Six small brackets join the outer panels of a sheet steel cabinet to its side walls: four hold the top, two the front panel. That makes 1,800 a year, all alike if possible.

Measure from the inner face of the wall. The panel rests on the wall's edge, and the bracket supports it there, level with that edge. The fastener's axis lies 14 mm from the wall. The top brings fixed M4 studs, which reach 14 mm below its underside and take flange nuts 10 mm across, tightened from below with a socket. The front panel brings loose M4 screws and needs a thread behind it.

During assembly a pump is lowered past, 26 mm from the wall.

The worst load comes from someone pulling at the locked lid with 100 N. Assume that a single bracket takes all of it, away from the wall's edge. Indoors, with occasional splashes of water and ethanol.

An angle folded from 2 mm DC01 steel does this: one leg is welded flat to the wall, the other lies under the panel. Both legs are 24 mm, so the bracket stays 2 mm clear of the passing pump.

One hole serves both uses. At 5.4 mm it takes a pressed M4 nut for the front panel's screw. On an M4 stud it leaves 0.7 mm all round, which lets the four studs of the top drop in together although welded brackets are never quite in place.

From the hole's centre it is 12 mm to the upright leg, enough for a socket on the flange nut.

The bracket is 30 mm long. With 100 N acting 13 mm from the middle of the upright leg, it bends to 100 × 13 / (30 × 2² / 6) = 65 MPa. DC01 yields at 140 MPa or more. Laser cutting and one fold need no tool of their own. It is powder coated after welding.

The part in CadQuery (millimetres):

```python
"""Wall cleat.

The origin is on the hole's axis, in the face that touches the panel; z points to the panel.
The wall's inner face is at y = -14.
"""

import cadquery as cq

T = 2
CLEAT_LEG, CLEAT_L, CLEAT_HOLE = 24, 30, 14
CLINCH_HOLE = {3: 4.2, 4: 5.4, 5: 6.4}

wall = -CLEAT_HOLE
cleat = (
    cq.Workplane("YZ")
    .polyline([
        (wall, -CLEAT_LEG),
        (wall, 0),
        (CLEAT_LEG - CLEAT_HOLE, 0),
        (CLEAT_LEG - CLEAT_HOLE, -T),
        (wall + T, -T),
        (wall + T, -CLEAT_LEG),
    ])
    .close()
    .extrude(CLEAT_L / 2, both=True)
)

# the inside radius is one thickness
cleat = cleat.edges(cq.selectors.NearestToPointSelector((0, wall + T, -T))).fillet(T)
cleat = cleat.edges(cq.selectors.NearestToPointSelector((0, wall, 0))).fillet(2 * T)

cleat = cleat.cut(cq.Workplane("XY").circle(CLINCH_HOLE[4] / 2).extrude(-T))

result = cleat
```
